Where a 3.0 mm armoured fibre cable leaves its plug, a sideways tug would kink it. This part covers the crimp and eases the bend. Sizes in mm, x back from the plug's rear face.

- Post: 3.0 across from x 0 to 0.8, then a flange 3.8 across to x 1.3.
- Crimped sleeve: hexagonal, corners 4.0 across to x 5.3 and 3.8 across to x 9.3.
- Cable: 3.0 across from there on.
- Next plug: same parts, axis 6.25 away; the two must not touch.
- The cable must bend freely from x 28 on.
- It is threaded on the cable first and pushed forward by hand at the end. It must then stay on, without glue.
- Indoors, 0 to 60 °C, V-0 wanted.
- 200,000 a year.

Staying on without glue calls for a rubbery part that snaps over the flange, so it is moulded in TPE. The grade still needs a V-0 rating.

A lip of 3.05 mm bore sits in front of the 3.8 mm flange and catches 0.375 mm all round. A cone at the mouth leads it over the sleeve. Behind the lip the 3.3 mm bore stretches by 0.7 / 3.3 = 21 % over the sleeve's corners. The outside, 5.3 mm as moulded, grows to about 5.7 mm there and leaves 0.5 mm to the next boot.

The boot tapers to 4.0 mm at x 24.4, and its 2.9 mm end hugs the cable. Six pairs of 0.5 mm slots, each turned a quarter from the last, let the tail bend every way. All of them open along the mould's pull, so the halves form them. One core pin makes the bore, and the soft lip strips off it.

CAD program (CadQuery, mm):

```python
"""Boot."""

from math import radians, tan
import cadquery as cq

cable_d = 3
draft = 0.6
lip_len = 0.8
stop_t = 0.5
yarn_len = 4
support_len = 4
sleeve_x = lip_len + stop_t
post_end = sleeve_x + yarn_len + support_len
boot_len, boot_d, boot_mid_x, boot_mid_d, boot_tail_d, boot_r = 24.4, 5.3, 8, 5, 4, 0.4
slot_x, slot_pitch, slot_w, slot_count, slot_bridge = 15.4, 1.3, 0.5, 6, 1.2
lead_d, lip_d, grip_d, hug_d = 3.9, 3.05, 3.3, 2.9


def taper(length, angle=draft):
    return length * tan(radians(angle))


def turned(*steps):
    """A solid about X through the steps (x, diameter)."""
    points = [(steps[0][0], 0), (steps[-1][0], 0), *[(x, d / 2) for x, d in reversed(steps)]]
    return cq.Workplane("XY").polyline(points).close().revolve(360, (0, 0, 0), (1, 0, 0))


def boot_bore():
    """As moulded: a cone leads it over the sleeve, its lip drops in before the post's flange, and its tail hugs the leg"""
    return turned((0, lead_d), ((lead_d - lip_d) / 2, lip_d), (lip_len, lip_d), (lip_len, grip_d), (post_end, grip_d),
                  (slot_x - slot_pitch, cable_d + taper(boot_len - slot_x)), (boot_len, hug_d))


boot = (
    turned((0, boot_d), (boot_mid_x, boot_mid_d), (boot_len, boot_tail_d))
    .faces("<X").edges().fillet(boot_r)
    .cut(boot_bore())
)

# Pairs of slots, each a quarter turn from the last, let the tail bend
slots = (
    cq.Workplane("YZ")
    .circle(boot_d / 2)
    .extrude(slot_w / 2, both=True)
    .cut(cq.Workplane("XY").box(2 * slot_w, 2 * boot_d, slot_bridge))
)
for k in range(slot_count):
    boot = boot.cut(slots.rotate((0, 0, 0), (1, 0, 0), 90 * k).translate((slot_x + k * slot_pitch, 0, 0)))

result = boot
```
